Behind each of two gimbal motors sits a small round circuit board that reads the shaft's angle. It needs a cover against grit and fingers; 60 a year.

Start from the mounting plate's rear face. A 42 mm round boss stands 7 mm out of it. The board, also 42 mm round and 1.6 thick, is held 5 mm beyond the boss on two spacers, so its back is 13.6 from the plate. Two M3 screws at 17 mm radius, opposite each other, pass through board and spacers into the boss. The board's parts face the motor. A plug on that side, a quarter turn from the screws, sends its lead straight out sideways.

There is no load beyond handling. The cover must not press on the plate, or the board would not be held firmly.

A cup over both boss and board does the job, held by the screws that are already there. Its floor lies on the board's bare back, so tightening the screws clamps cover, board and spacers as one stack.

The cup is 42.6 mm inside, which leaves 0.3 mm round the boss. Its wall is 1.9 mm and its floor 2. The rim reaches 13.1 mm from the board's back and so stops 0.5 mm short of the plate; the screws always pull on the board first. Two 3.4 mm holes in the floor take the screws.

A slot 10 mm wide is open to the rim, a quarter turn from the holes. The cap can thus be slipped on or off with the plug in place.

Sixty a year don't justify a mould. I print it in PA12 powder, which needs no supports inside the cup, and dye it black. The outer edge of the floor has a 1.2 mm chamfer.

The model, in OpenSCAD:

```openscad
// Encoder cap. The board's back lies on z = 0; +z runs towards the mounting plate, whose rear face is at z = 13.6.

$fn = 96;
eps = 0.01;

PLATE = 2;
M3_CLEAR = 3.4;
HALF = 15;  // from the motor's middle to the mounting plate's near face
FACE = HALF + PLATE;
BOARD = 1.6;
BOX_WALL = 2;
UNIT_BOSS_D = 42;
COVER_END = -24;
ENCODER_SCREWS = 17;
ENCODER_POST = 5;
ENCODER_Z = COVER_END - ENCODER_POST;

depth = -FACE - ENCODER_Z + BOARD;
outer_r = UNIT_BOSS_D / 2 + 2.2;
rim_z = depth - 0.5;
edge_chamfer = 1.2;

module body() {
    rotate_extrude()
        polygon([
            [0, -BOX_WALL],
            [outer_r - edge_chamfer, -BOX_WALL],
            [outer_r, -BOX_WALL + edge_chamfer],
            [outer_r, rim_z],
            [0, rim_z]
        ]);
}

difference() {
    body();
    cylinder(r = UNIT_BOSS_D / 2 + 0.3, h = depth);
    for (a = [90, 270])
        rotate([0, 0, a])
            translate([ENCODER_SCREWS, 0, -BOX_WALL - eps])
                cylinder(d = M3_CLEAR, h = BOX_WALL + 1);
    translate([UNIT_BOSS_D / 2 - 4, -5, 1])
        cube([8, 10, depth]);  // the plug
}
```
